A drone's mast is two thin upright plates with a shelf on top. They need tying together so that the top doesn't sway sideways.

- The plates are laminate, 1.5 mm thick and about 20 mm wide. They rise from a deck at height 172 to the shelf at 280. Their inner faces are 70.5 mm apart.
- Each has two upright slots for this part, 9.4 x 1.8 mm with round ends, centred at heights 199 and 255.
- The top carries about 40 g near height 290. A 3 g landing makes that 1.2 N sideways.
- A compass sits above, so nothing magnetic.
- Keep it light; 100 a year.

Left as free cantilevers, the two plates would move about 7 mm at the top: 1.2 x 118³ / (3 x 8,000 x 5.6 x 2). They need a diagonal tie, which a flat cross gives at little weight.

I rout it from 1.5 mm phenolic laminate, which isn't magnetic and fits the slots. Four legs run from a central hub to the slots. Each is 12 mm high where it meets the plate, so it bears on the plate's face above and below its tenon and resists turning. The tenons are 6 mm high and end flush with the plates' outer faces, and glue fixes them. The router leaves 0.8 mm fillets at their roots, which the slots have room for.

Arched upper and lower edges and cut-in sides take away the sheet between the legs. The hub has an 8 mm hole.

The model, in build123d:

```python
"""Mast brace. The cross between the cheeks; y is the height."""

from build123d import *

THIN = 1.5
ROOT_R = 0.8  # least inside radius that the router leaves
CHEEK_Y = 36
MAST_HALF = CHEEK_Y - THIN / 2
BRACE_TENONS = (199, 255)
BRACE_TENON = 6
BRACE_LEG = 12
BRACE_WAIST, BRACE_HUB, BRACE_ARCS, BRACE_HOLE = 13, (217.5, 236.5), (213.5, 247.5), (232, 8)


def square(half_x, half_y=None):
    """The four corners of a centred pattern."""
    return [(sx * half_x, sy * (half_y or half_x)) for sx, sy in ((1, 1), (-1, 1), (-1, -1), (1, -1))]


def nearest(sketch, *points):
    return [sketch.vertices().sort_by_distance((*p, 0))[0] for p in points]


low, high = BRACE_TENONS
with BuildPart() as brace:
    with BuildSketch() as cross:
        with BuildLine():
            for z, way, crown in ((low, -1, BRACE_ARCS[0]), (high, 1, BRACE_ARCS[1])):
                ThreePointArc((-MAST_HALF + 4, z + way * BRACE_LEG / 2), (0, crown), (MAST_HALF - 4, z + way * BRACE_LEG / 2))
            for s in (-1, 1):
                Polyline((s * (MAST_HALF - 4), low - BRACE_LEG / 2), (s * MAST_HALF, low - BRACE_LEG / 2), (s * MAST_HALF, low + BRACE_LEG / 2),
                         (s * BRACE_WAIST, BRACE_HUB[0]), (s * BRACE_WAIST, BRACE_HUB[1]), (s * MAST_HALF, high - BRACE_LEG / 2),
                         (s * MAST_HALF, high + BRACE_LEG / 2), (s * (MAST_HALF - 4), high + BRACE_LEG / 2))
        make_face()
        with Locations(*[(s * MAST_HALF, z) for s in (-1, 1) for z in BRACE_TENONS]):
            Rectangle(2 * THIN, BRACE_TENON)
        fillet(nearest(cross, *[(s * BRACE_WAIST, z) for s in (-1, 1) for z in BRACE_HUB]), 3)
        fillet(nearest(cross, *[(x, z + dz) for z in BRACE_TENONS for x, dz in square(MAST_HALF, BRACE_TENON / 2)]), ROOT_R)
    extrude(amount=THIN)
    with Locations((0, BRACE_HOLE[0])):
        Hole(BRACE_HOLE[1] / 2)

result = brace.part
```
